The slide-in battery of a small drone is a moulded ABS tray that needs a permanent lid. Datum: x from the centreline, y toward the end that goes in first, z up.

- Tray: 28 mm wide, 1.05 mm side walls, rim at z 30. The lid's room runs from y −61.3 to 12.9; corners have a 1.4 mm radius.
- Cell inside: 25 × 49 × 16 mm, top at z 28.35, from y −59.35 to −10.35, with rounded long edges. It mustn't rise.
- Circuit board inside: half width 12.6 mm, top face z 26, resting on ledges at y −1.4 and 3. Nothing else holds it down.
- The drone's deck lies above at z 31.3, and a sill over the mouth, where the battery goes in, reaches down to z 31.2. The battery is pushed under both by hand, with up to 20 N.
- Must not be opened by the user.
- 50,000 needed yearly.

Only 1.2 mm lies between the rim and the sill, so the lid is a flat plate 1.0 mm thick, leaving 0.2 mm to slide under the sill and 0.3 mm under the deck. It is moulded in ABS like the tray, because the two are to be welded ultrasonically: no screws, and no way in for the user.

Along each side wall runs a ridge 0.5 mm wide and 0.3 mm high, centred on the 1.05 mm wall. It melts first and makes the weld.

Two long bars inside reach down to z 28.45, just above the cell's edges, and keep it from rising. They stand about 0.1 mm inside the tray's walls, so they also centre the lid before welding. Two short ribs reach down to z 26 and hold the board on its ledges.

The top edge of the leading end is bevelled, 0.5 mm high and 1 mm long, so it doesn't catch on the sill or the deck as the battery goes in.

CAD program (FreeCAD, mm):

```python
"""Battery lid."""

import math
import FreeCAD as App
import Part
from FreeCAD import Vector

RIB_DRAFT = 0.6
DIRECTOR = (0.5, 0.3)  # width and height of the ridge that melts in an ultrasonic weld
BOARD_T = 1.0
PACK_HALF, PACK_Y, PACK_Z, PACK_WALL = 14, (-62, 12.9), (11.3, 30), 1.05
PACK_FACE = [(0, -63.8, 40), (14.85, -62.7, 0.4), (14.85, -61.3, 0)]
LID_LEAD = (0.5, 1)
CELL, CELL_Y, CELL_Z = (25, 49, 16), -59.35, PACK_Z[0] + PACK_WALL
PACK_BOARD = (12.6, -7.6, 11.6)
PACK_BOARD_Z = 25
PACK_LEDGES = (-1.4, 3)
SIDES = (1, -1)


def tan(degrees):
    return math.tan(math.radians(degrees))


def outline(x0, x1, y0, y1, z, grow=0.0):
    """A closed rectangular wire at height z, moved outward by grow."""
    x0, x1 = min(x0, x1) - grow, max(x0, x1) + grow
    y0, y1 = min(y0, y1) - grow, max(y0, y1) + grow
    return Part.makePolygon([Vector(x0, y0, z), Vector(x1, y0, z), Vector(x1, y1, z), Vector(x0, y1, z), Vector(x0, y0, z)])


def stack(x0, x1, y0, y1, levels):
    """A ruled loft of one outline through levels (height, grow)."""
    return Part.makeLoft([outline(x0, x1, y0, y1, z, grow) for z, grow in levels], True, True)


def rib(x0, x1, y0, y1, tip, root):
    """A rib that has its sizes at the tip and thickens toward the root."""
    return stack(x0, x1, y0, y1, [(tip, 0), (root, abs(root - tip) * tan(RIB_DRAFT))])


def block(x0, x1, y0, y1, z0, z1):
    return Part.makeBox(abs(x1 - x0), abs(y1 - y0), abs(z1 - z0), Vector(min(x0, x1), min(y0, y1), min(z0, z1)))


def across(profile, half=150):
    """A side view drawn right across the product."""
    points = [Vector(-half, y, z) for y, z in profile]
    return Part.Face(Part.makePolygon(points + points[:1])).extrude(Vector(2 * half, 0, 0))


PACK_TOP = PACK_Z[1] + 1

lid = block(-PACK_HALF, PACK_HALF, PACK_FACE[-1][1] + 0.1, PACK_Y[1], PACK_Z[1], PACK_TOP)
corners = [e for e in lid.Edges if abs(e.Length - (PACK_TOP - PACK_Z[1])) < 1e-6]
lid = lid.makeFillet(1.4, corners)

(high, long), (wide, ridge), x = LID_LEAD, DIRECTOR, PACK_HALF - PACK_WALL / 2
lid = lid.cut(across([(PACK_Y[1] - 2 * long, PACK_TOP + high), (PACK_Y[1], PACK_TOP - high), (PACK_Y[1], PACK_TOP + high)]))

parts = []
for s in SIDES:
    parts.append(stack(s * (x - wide / 2), s * (x + wide / 2), PACK_Y[0] + 2.5, PACK_Y[1] - 1.5, [(PACK_Z[1], 0), (PACK_Z[1] - ridge, 0.05 - wide / 2)]))  # energy director
    parts.append(block(s * (PACK_HALF - PACK_WALL - 1.3), s * (PACK_HALF - PACK_WALL - 0.1), CELL_Y + 2, CELL_Y + CELL[1] - 2, CELL_Z + CELL[2] + 0.1, PACK_Z[1] + 0.3))
    parts.append(rib(s * (PACK_BOARD[0] - 1), s * (PACK_BOARD[0] + 0.15), PACK_LEDGES[0] - 0.5, PACK_LEDGES[1] + 0.5, PACK_BOARD_Z + BOARD_T, PACK_Z[1] + 0.3))

result = lid.multiFuse(parts).removeSplitter()
Part.show(result)
```
